This bracket holds one shoulder drive of a delta arm on a flat plate. Datum: the plate's top, and the bracket's front face.

- The shoulder's axis is level, 46 mm above the plate.
- The reducer sits behind: 60 mm square flange, 50 mm pilot, four M5 threads at the corners of a 49.5 mm square.
- The arm's hub turns 2 mm in front of the front face.
- The plate offers two 5 mm dowels, 60 mm apart and standing 8 mm up, and between them holes for two M6 screws from below, 32 mm apart. All are in a line 32 mm behind the front face. The dowels' spacing varies by 0.08 mm.
- Torque about the shoulder: 30 N m, 80 at peak.
- The position must return after removal.
- Three a year.

The drive needs a wall for its flange and a foot on the plate, square to each other. A piece of 80 x 50 x 10 mm aluminium angle, 76 mm long, has that form already; only the seats need machining.

The wall is bored 50 mm for the pilot at 46 mm height. The four screws come from the front, where the hub passes 2 mm away, so their heads are sunk 5.5 mm deep.

Two holes on two dowels would bind when the spacing is off by 0.08. One dowel therefore gets a 5.02 mm hole and the other a slot, 6 x 5.04 mm, along their line: the hole places the bracket and the slot only sets its angle. Both have a 0.5 mm chamfer underneath. They are cut in one set-up with the M6 threads, which run through the full 10 mm.

At 80 N m, tipping about the foot's edge, the more loaded screw pulls about 1.3 kN, which M6 carries easily.

The part in CadQuery (millimetres):

```python
"""Drive bracket."""

import cadquery as cq

SHOULDER_H = 46
BRACKET = (50, 80, 10)
BRACKET_L = 76
BRACKET_FEET = [(-16, 32), (16, 32)]
BRACKET_DOWELS = [(-30, 32), (30, 32)]
DOWEL_SLIP = 5.02
DOWEL_SLOT, DOWEL_LEAD = (6, 5.04), 0.5  # the bracket is located by a hole on the first dowel and clocked by a slot on the second
PILOT_D = 50
FLANGE_HOLES = 49.5
COUNTERBORE = (10, 5.5)
CLEAR = {2: 2.4, 3: 3.4, 4: 4.5, 5: 5.5, 6: 6.6, 8: 9}

w, h, t = BRACKET
bracket = (
    cq.Workplane("YZ")
    .polyline([(0, 0), (w, 0), (w, t), (t, t), (t, h), (0, h)])
    .close()
    .extrude(BRACKET_L / 2, both=True)
)
bracket = (
    bracket.copyWorkplane(cq.Workplane("XZ", origin=(0, 0, SHOULDER_H)))
    .circle(PILOT_D / 2)
    .cutBlind(-t)
    .rarray(FLANGE_HOLES, FLANGE_HOLES, 2, 2)
    .cboreHole(CLEAR[5], *COUNTERBORE, depth=t)
)
bracket = (
    bracket.copyWorkplane(cq.Workplane("XY"))
    .pushPoints(BRACKET_FEET)
    .circle(6 / 2)
    .cutBlind(t)
    .pushPoints(BRACKET_DOWELS[:1])
    .circle(DOWEL_SLIP / 2)
    .pushPoints(BRACKET_DOWELS[1:])
    .slot2D(*DOWEL_SLOT)
    .cutBlind(t)
)
# lead-in around the dowel hole and slot, on the underside
bracket = (
    bracket.faces("<Z")
    .edges()
    .filter(lambda e: 25 < abs(e.Center().x) < 35)
    .chamfer(DOWEL_LEAD)
)

result = bracket
```
